Inside a pool robot, a propeller lifts at least 17 m³/h of water through a short upright duct. It turns at 2,800 rpm, anticlockwise from above, with 0.27 N m and peaks of 0.4 N m. Heights are from the motor's mounting face. The 8 mm shaft ends at 33 mm, has a flat (7 mm across) over its last 15 mm and an M4 thread in its end. A seal boss, 23.5 mm across, ends at 17 mm. The duct's bore is 66 mm from 24 mm upward, with a flared mouth below. A fixed guard begins at 38 mm, with a central hollow 11.6 mm across and 3.5 mm deep. The water is chlorinated and carries fine grit. The yearly need is 20,000.

The duct sets the diameter: blades of 64 mm leave about 1 mm all round. Each blade rises 14 mm over 84°, a pitch of 60 mm, which at 2,800 rpm moves 30 m³/h without slip. The target needs 56 % of that.

Three blades of 84° cover 252° of the circle. Seen from above they never overlap, so two mould halves form them without slides. They thin from 3.3 mm at the hub to 1.8 mm at the tip, measured along the axis. Glass-filled PP keeps them stiff and takes up almost no water, so the gap stays.

The hub is 16 mm across and 18 mm high, and starts 1 mm above the seal boss. Its D-shaped bore takes the torque on the flat and fits closely only near the shaft's end; the rest is drafted. A 3 mm roof takes the M4 screw, whose head turns in the guard's hollow.

CAD program (CadQuery, mm):

```python
"""Propeller. Turns anticlockwise, seen from above. The motor's mounting face lies at z = 200."""

import math
import cadquery as cq

SEAM = 0.5  # by this much the bore's close fit is shorter than SEAT
DRAFT = 1
SEAT = 5  # length of a seat that grips, which has no draft
CLEAR = {2.9: 3.2, 3: 3.4, 3.5: 3.9, 4: 4.5, 4.2: 4.6, 5: 5.5}
PUMP_FACE_Z = 200
PUMP_SHAFT_L = 33
SHAFT_D = 8
SHAFT_FLAT = 7
PROP_Z, PROP_HUB_R, BLADES, BLADE_SWEEP = (218, 236), 8, 3, 84
BLADE_TIPS = (24, 29.5, 31.6, 32, 31.6, 30, 26)  # radius from the leading to the trailing edge


def tan(degrees):
    return math.tan(math.radians(degrees))


def turned(*profile):
    """A profile of (radius, z) revolved about z."""
    return cq.Workplane("XZ").polyline(profile).close().revolve(360, (0, 0, 0), (0, 1, 0))


def shaft_bore(start, end, flat):
    """The bore for a shaft; flat: where its flat on +x begins."""
    r, seat = SHAFT_D / 2, end - SEAT + SEAM
    mouth = r + 0.1 + (seat - start) * tan(DRAFT)
    bore = turned((0, start), (mouth + 0.4, start), (mouth, start + 0.4), (r + 0.1, seat - 0.3), (r, seat), (r, end), (0, end))
    face = SHAFT_FLAT - r
    beyond_flat = (
        cq.Workplane("XZ")
        .polyline([(face + 0.1 + (seat - flat) * tan(DRAFT), flat), (SHAFT_D, flat), (SHAFT_D, end), (face, end), (face, seat), (face + 0.1, seat - 0.3)])
        .close()
        .extrude(SHAFT_D, both=True)
    )
    return bore.cut(beyond_flat)


def blade_rows():
    """The angle of each section of the first blade, the height of its middle, and its tip radius."""
    low, top = PROP_Z[0] + 2, PROP_Z[1] - 2
    last = len(BLADE_TIPS) - 1
    return [(-BLADE_SWEEP * k / last, low + (top - low) * k / last, tip) for k, tip in enumerate(BLADE_TIPS)]


def section(angle, points):
    """An outline of (radius, z) on the upright plane at an angle about z."""
    c, s = math.cos(math.radians(angle)), math.sin(math.radians(angle))
    return cq.Wire.makePolygon([cq.Vector(r * c, r * s, z) for r, z in points], close=True)


low, top = PROP_Z
shaft_end = PUMP_FACE_Z + PUMP_SHAFT_L

blade = cq.Workplane(obj=cq.Solid.makeLoft([
    section(angle, [(PROP_HUB_R - 2, z - 1.7), (tip, z - 0.9), (tip, z + 0.9), (PROP_HUB_R - 2, z + 1.7)])
    for angle, z, tip in blade_rows()
]))

# under a blade the hub is drafted the other way
relief = cq.Workplane(obj=cq.Solid.makeLoft([
    section(angle, [(PROP_HUB_R - (2 * z - 2 * low + 3) * tan(DRAFT), low - 1), (PROP_HUB_R + 2, low - 1),
                    (PROP_HUB_R + 2, z), (PROP_HUB_R - (z - low + 2) * tan(DRAFT), z)])
    for angle, z, _ in blade_rows()
]))

propeller = turned((0, low), (PROP_HUB_R, low), (PROP_HUB_R - (top - low) * tan(DRAFT), top), (0, top))
turns = [360 / BLADES * i for i in range(BLADES)]
for turn in turns:
    propeller = propeller.cut(relief.rotate((0, 0, 0), (0, 0, 1), turn))
for turn in turns:
    propeller = propeller.union(blade.rotate((0, 0, 0), (0, 0, 1), turn))
propeller = propeller.cut(shaft_bore(low, shaft_end, low))
propeller = propeller.cut(cq.Workplane("XY", origin=(0, 0, low)).circle(CLEAR[4] / 2).extrude(top - low))

result = propeller
```
